We need a mount that joins a drone motor to the end of its arm. Datum: the motor's axis, x along the arm.

- The arm is a 20 mm tube, its axis 11.5 mm below the mount's underside.
- Two clamps hold the tube, centred at x = ±21 and 6 mm wide. Each has a tab on top, as wide as the clamp, 11 mm across the arm at its root and 2 high, which must be located. Their M3 screws stand at y = ±12.5 and pass through the mount.
- The motor's flat base, 30 mm across, takes four M3 screws from below, at ±(6.7, 6.7) and ±(8.8, −8.8). Its central 9 mm recess, with the shaft's circlip, must stay uncovered.
- Load: 22.6 N up and 0.36 N m about the motor's axis.
- Every gram sits at the arm's tip, so keep it light.
- 180 a year.

The lift bends the plate between the clamps: 22.6 N × 42 mm / 4 = 237 N mm. At the weakest section, across the central hole, 23 mm of width remain, and at 2.5 mm thick the stress is 10 MPa. Woven carbon plate stands far more, so the outline is set by the screws and not by strength.

At 49 × 32 mm, with 3 mm corners, the plate leaves 1.8 mm outside the clamp screws' holes. It is drilled and routed in one set-up.

The clamps' tabs sit in notches that are open at the plate's ends. Each notch is 12.9 mm wide, which leaves 10.3 mm straight between its 1.3 mm inside corners. The tab's 11 mm root clears these corners by only 0.03 mm, so it is they that stop the clamp from sliding inward; the notch's open end and the play in the screw holes let the tab settle against them. All screw holes are 3.4 mm for M3. A 9 mm hole in the middle leaves the motor's recess open.

The model, in build123d:

```python
"""Motor plate."""

from math import cos, radians, sin
from build123d import *

CORNER = 1.3  # inside corners of routed pieces
M3_CLEAR = 3.4
CLAMP_T = 6
SCREW_PITCH = 25
TAB_W = 10
TAB_PLAY = 0.15
TAB_SLOT = TAB_W + 2 * (CORNER + TAB_PLAY)
MOUNT_L, MOUNT_W, MOUNT_T, MOUNT_R = 49, 32, 2.5, 3
TIP_CLAMPS = 42
MOTOR_HOLES = [(s * pitch / 2 * cos(radians(a)), s * pitch / 2 * sin(radians(a))) for pitch, a in ((19, 45), (25, 135)) for s in (1, -1)]
CIRCLIP_HOLE = 9

with BuildPart() as plate:
    with BuildSketch():
        RectangleRounded(MOUNT_L, MOUNT_W, MOUNT_R)
        with GridLocations(TIP_CLAMPS + CLAMP_T, 0, 2, 1):
            RectangleRounded(2 * CLAMP_T + TAB_PLAY, TAB_SLOT, CORNER, mode=Mode.SUBTRACT)
    extrude(amount=MOUNT_T)
    Hole(CIRCLIP_HOLE / 2)
    with GridLocations(TIP_CLAMPS, SCREW_PITCH, 2, 2):
        Hole(M3_CLEAR / 2)
    with Locations(*MOTOR_HOLES):
        Hole(M3_CLEAR / 2)

result = plate.part
```
